In a branch shredder a toothed roller lifts wood toward a hammer rotor. Something between the teeth must take the wood off them and guide it on.

Datum: the roller's axis; the top of the roller moves rearward.
- The roller's tube is 114.3 mm across. Tooth plates 8 mm thick stand at 100 mm pitch and reach a radius of 160 mm.
- With a tooth upright, its leading edge runs from 22 ahead and 68 above to 55 ahead and 146 above.
- The hammers sweep a 170 mm radius about an axis 312 behind and 123 above.
- The floor under the hammers begins 171 to 175 behind and 4 to 8 below.
- A 10 mm upright plate supports the piece from beneath, midway between teeth.
- Wood must not wedge on the teeth; chips strike at up to 40 m/s.
- 550 a year.

Wood wedges if tooth and guide close at a shallow angle, so the curve comes first. An arc of 131 mm inner radius, centred 42 mm behind and 60 mm below the roller's axis, meets the leading edge at 60° or more all the way out.

It is a strip of 5 mm S355, laser cut and rolled through 76°, with the 10 mm straight ends that the rolls leave. The gap between tooth plates is 92 mm; a width of 80 leaves 6 mm on each side. The front end stands 4 mm off the roller's tube, so little wood can slip under. The rear end stops about 17 mm from the floor's edge and keeps about 20 mm from the hammers. The outer face is left plain so that nothing hangs on it.

The part in CadQuery (millimetres):

```python
"""Stripper band. The origin is the hammers' axis, and the roller's axis lies at LOWER; x points to the rear, y up and z across the machine."""

import math
import cadquery as cq


def polar(r, angle, about=(0, 0)):
    return (about[0] + r * math.cos(math.radians(angle)), about[1] + r * math.sin(math.radians(angle)))


LOWER_ANGLE = 201.5
SECOND_SPAN = 335
LOWER = polar(SECOND_SPAN, LOWER_ANGLE)
LAND = 10  # the straight end that the rolls leave
BAND_CENTRE = (LOWER[0] + 42, LOWER[1] - 60)
BAND_R = 131
BAND_T = 5
BAND_ARC = (33, 109)
BAND_W = 80


def rolled_path(centre, r, a0, a1):
    """One face of a strip that is rolled from one angle to the other: land end, start, middle and end of the arc, land end."""
    start, middle, end = [polar(r, a, centre) for a in (a0, (a0 + a1) / 2, a1)]
    return [polar(LAND, a0 - 90, start), start, middle, end, polar(LAND, a1 + 90, end)]


outer = rolled_path(BAND_CENTRE, BAND_R + BAND_T, *BAND_ARC)
inner = rolled_path(BAND_CENTRE, BAND_R, *BAND_ARC)

width = BAND_W

band = (
    cq.Workplane("XY")
    .moveTo(*outer[0])
    .lineTo(*outer[1])
    .threePointArc(outer[2], outer[3])
    .lineTo(*outer[4])
    .lineTo(*inner[4])
    .lineTo(*inner[3])
    .threePointArc(inner[2], inner[1])
    .lineTo(*inner[0])
    .close()
    .extrude(width / 2, both=True)
)

result = band
```
